Five claws go on each foot of a walking robot, two in front, one on each side and one behind: 2,000 a year, all alike. They give the foot its look, and the front and side ones touch the floor with their tips.

Each claw lies on the sloping edge of a 2 mm rib and is cemented to it. Measured from the claw's tip along the slope, in mm, the rib's edge supports it from 1 to 16.5 in front and behind, but only from 1 to 12 at the sides, where the rib ends with its tab. A tab on that edge, 2 thick and 2.5 high, stands up from 4.5 to 12. The slope to the floor is 50° in front, 62° at the sides and 34° behind.

A single tip may have to bear the whole robot, 4 N. Claws will break in falls, so they must be cheap. There is no budget for tooling.

One flat shape serves all five places, because the ribs set the slopes. It is laser-cut from 2 mm acrylic, which costs little per piece and cements well to a rib.

The claw is 18 mm long, so it covers the rib's whole seat. It widens from 5 mm at the tip to 11 mm, which gives the claw shape and leaves material beside the slot. The slot is 2.2 × 7.7 mm for the 2 × 7.5 mm tab. At its narrow end 2.4 mm remains on each side, and 4.4 mm remains towards the tip.

At the tip only the last 1 mm is unsupported, but the rib lies behind the claw, so the floor's upward push doesn't press the two together. Of 4 N, 4 × sin 50° = 3.1 N pushes a front claw up the slope against its tab, and 4 × cos 50° = 2.6 N pries its tip off the rib; at the sides these are 3.5 and 1.9 N. The cement has to hold the prying. Even if it held only on the 2 × 3.4 mm of edge below the slot, whose middle is 2.7 mm from the tip, the pull there would be at most 2.6 / 6.8 + 2.6 × 2.7 / (2 × 3.4² / 6) = 2.2 MPa, and a sound cemented joint in acrylic bears 10 or more. The upper end overhangs the rib by up to 1.5 mm, and by 6 mm at the sides, but it carries no floor load. The tab stands 0.5 mm above the claw's outer face. The outer corners are rounded to 0.6 mm, and the upper end has a shallow V.

The model, in CadQuery:

```python
"""Claw."""

import cadquery as cq

SHEET = 2
PLAY = 0.2  # of a tab in its slot; the laser's kerf offset sets it
CORNER = 0.6  # outer corners of all plates
CLAW = [(2.5, 0), (5.5, 13), (5, 18), (3, 18), (0, 17)]
CLAW_TAB = (4.5, 12)


def both_sides(half):
    """A contour that is symmetric about x = 0, from its right half."""
    return [*half, *((-x, y) for x, y in reversed(half) if x)]


def slot(xs, ys):
    """The opening for a tab of these sizes."""
    return (
        cq.Workplane("XY")
        .center(sum(xs) / 2, sum(ys) / 2)
        .rect(abs(xs[1] - xs[0]) + PLAY, abs(ys[1] - ys[0]) + PLAY)
        .extrude(SHEET)
    )


claw = (
    cq.Workplane("XY")
    .polyline(both_sides(CLAW))
    .close()
    .extrude(SHEET)
    .edges("|Z")
    .filter(lambda e: abs(e.Center().x) > 1e-3)  # all but the notch at the tip
    .fillet(CORNER)
    .cut(slot((-SHEET / 2, SHEET / 2), CLAW_TAB))
)

result = claw
```
